Last gear of a toy car's drive, fixed on the rear axle. It must turn 3.5 times slower than its PA6 pinion: 8 teeth, module 0.4, 20 degrees, shifted out by 0.33 module, on a shaft 7.2 mm away, held within 0.14.

Along the axle, x 0 is the face of a shoulder 3.2 across. From there a knurled seat, 2.4 across and 2.48 over its crests, runs to x 3.5 and tapers off by x 4. The pinion's teeth reach from x 1.8 to 4.8. At x 4.8 a larger wheel on the pinion's shaft begins, and a bearing block fills x −0.4 to 1.2 from 4.4 mm off our axis. Both shafts float 0.2 either way.

It carries 3.7 mN m at stall and 425 rpm, dry, without grease. 20,000 a year, pushed home by hand press.

A ratio of 3.5 on 8 teeth gives 28 teeth. They are shifted in by 0.33 module to match the pinion and thinned for 0.14 of backlash, because the shafts lie in moulded bearings.

At stall the teeth carry 3.7 / 5.6 = 0.66 N, so a face 1.8 wide is plenty. It lies from x 2.2 to 4.0. That leaves 0.8 to the large wheel and 1.0 to the bearing block, more than both shafts' float together.

The grip needs more length than the teeth do, so a hub 5 across extends the bore to 4 and rests on the shoulder. The bore is 2.36, with a wall of 1.3 round it and a countersink at the shoulder's end to start it on the seat. Acetal bears the steady strain of the fit and runs dry on PA6. Teeth and hub lie in one half of the mould, which keeps them concentric.

The part in CadQuery (millimetres):

```python
"""Axle gear. z = 0 is the teeth's flat face, at x 4 on the axle; z runs back toward the shoulder, which the hub meets at z = 4."""

from math import acos, cos, pi, radians, sin, tan
import cadquery as cq

KNURL_GRIP = 0.04  # the bore is this much under the seat: 1.7% of lasting strain in acetal
PINION_TEETH = 8
AXLE_TEETH = 28
SECOND_MODULE = 0.4
SHIFT, DEDENDUM, BACKLASH = 0.33, 1.55, 0.36  # in modules
AXLE_GEAR_W = 1.8
GEAR_HUB_D = 5
GEAR_L = 4
SEAT_D = 2.4


def teeth(count, module):
    """Involute teeth with deep round roots, one of them on +x. Pinions are shifted out; the wheels give the backlash."""
    pinion, pressure = count == PINION_TEETH, radians(20)
    shift = SHIFT if pinion else -SHIFT
    pitch = module * count / 2
    base, root, tip = pitch * cos(pressure), pitch + module * (shift - DEDENDUM), pitch + module * (shift + 1)
    thick = module * (pi / 2 + 2 * shift * tan(pressure) - (0 if pinion else BACKLASH))

    def flank(r, k, side):
        roll = acos(min(base / r, 1))
        a = 2 * pi * k / count + side * (thick / (2 * pitch) + tan(pressure) - pressure - tan(roll) + roll)
        return r * cos(a), r * sin(a)

    middle = (base + tip) / 2
    gear = cq.Workplane("XY").moveTo(*flank(base, 0, -1))
    for k in range(count):
        crest = 2 * pi * k / count
        gap = 2 * pi * (k + 0.5) / count
        gear = (
            gear.threePointArc(flank(middle, k, -1), flank(tip, k, -1))
            .threePointArc((tip * cos(crest), tip * sin(crest)), flank(tip, k, 1))
            .threePointArc(flank(middle, k, 1), flank(base, k, 1))
            .threePointArc((root * cos(gap), root * sin(gap)), flank(base, k + 1, -1))
        )
    return gear.close()


hub = cq.Workplane("XY").circle(GEAR_HUB_D / 2).extrude(GEAR_L)

result = (
    teeth(AXLE_TEETH, SECOND_MODULE)
    .extrude(AXLE_GEAR_W)
    .union(hub)
    .faces(">Z")
    .workplane(origin=(0, 0, GEAR_L))
    .cskHole(SEAT_D - KNURL_GRIP, SEAT_D + 2 * 0.15, 40)
)
```
